Compressed air for a robot's gripper passes through a filter regulator with a lock-out valve. It hangs at the edge of a conveyor, where the operator can reach it.

Datum: the air ports' axis, at the middle of the set. y points towards the conveyor, z up.
- The air set's back is flat at y = 22 mm, with M5 threads 10 mm deep at x = ±27, z = 0.
- The conveyor's flange has its underside at z = 64 and its edge at y = 22. Two 9 mm holes for M8 bolts are at x = ±20, y = 42. Nuts go on from below.
- The taller of the set's two knobs rises past the flange, to z = 83, and must stay clear.
- The set weighs 0.6 kg. A hand may press on a knob with 100 N.
- Painted to match the conveyor; dry hall.
- One per machine, 100 machines a year.

The air set hangs in front of the flange and is bolted beneath it, so the bracket is a simple angle: one leg down behind the set, one leg back under the flange. It is laser-cut from 3 mm S235 and folded once.

The upright leg's front face lies at y = 22, in line with the flange's edge. That holds the whole set in front of the conveyor, and its knobs rise freely. The leg runs from the fold down to z = −16, just past the two M5 screws. The level leg ends 14 mm beyond the bolts' line. Between a nut and the upright there is still about 9 mm for a spanner.

The bracket is 100 mm wide. A 100 N press acts 42 mm from the bolts, where their holes leave 82 mm of metal: 4,200 / (82 × 3² / 6) = 34 MPa, well under the steel's 235. Two 5.5 mm holes take the set's screws and two 9 mm holes the bolts.

The model, in OpenSCAD:

```openscad
// Air set bracket.

$fn = 96;
eps = 0.01;

BETWEEN_CHANNELS = 406;
CHANNEL_Z = 615;
CHANNEL_FOOT_FLANGE = 38;
WEB_Y = BETWEEN_CHANNELS / 2;
FLANGE_BOLT_Y = WEB_Y + 18;
BRACKET_T = 3;
AIR_SET_SCREW = 20;
AIR_PORT_Z = 551;
AIR_BRACKET_WIDE = 100;
AIR_BODY = 44;
AIR_UNIT_X = 27;
CLEARANCE_5 = 5.5;
CLEARANCE_8 = 9;

AIR_SET_Y = -WEB_Y - CHANNEL_FOOT_FLANGE - AIR_BODY / 2;

web = AIR_BODY / 2;  // outer face of the web
top = CHANNEL_Z - AIR_PORT_Z;
bolt_y = -FLANGE_BOLT_Y - AIR_SET_Y;
flange_end = bolt_y + 14;
web_end = -16;
inner_r = BRACKET_T;
outer_r = inner_r + BRACKET_T;

// The area inside a bend of radius r, out to the ends of the web and the flange.
module inside_bend(r, past = 0) {
    y = web + outer_r;
    z = top - outer_r;
    hull() {
        translate([y, z]) circle(r);
        polygon([
            [y - r, web_end - past],
            [flange_end + past, web_end - past],
            [flange_end + past, z + r]
        ]);
    }
}

// The section of the bent sheet.
module bent_strip() {
    difference() {
        inside_bend(outer_r);
        inside_bend(inner_r, eps);
    }
}

// A hole through the sheet, from z = 0 up.
module hole(d) {
    translate([0, 0, -eps]) cylinder(d = d, h = BRACKET_T + 2 * eps);
}

difference() {
    rotate([90, 0, 90])
        linear_extrude(AIR_BRACKET_WIDE, center = true)
            bent_strip();

    for (side = [-1, 1]) {
        translate([side * AIR_UNIT_X, web, 0])
            rotate([-90, 0, 0])
                hole(CLEARANCE_5);
        translate([side * AIR_SET_SCREW, bolt_y, top - BRACKET_T])
            hole(CLEARANCE_8);
    }
}
```
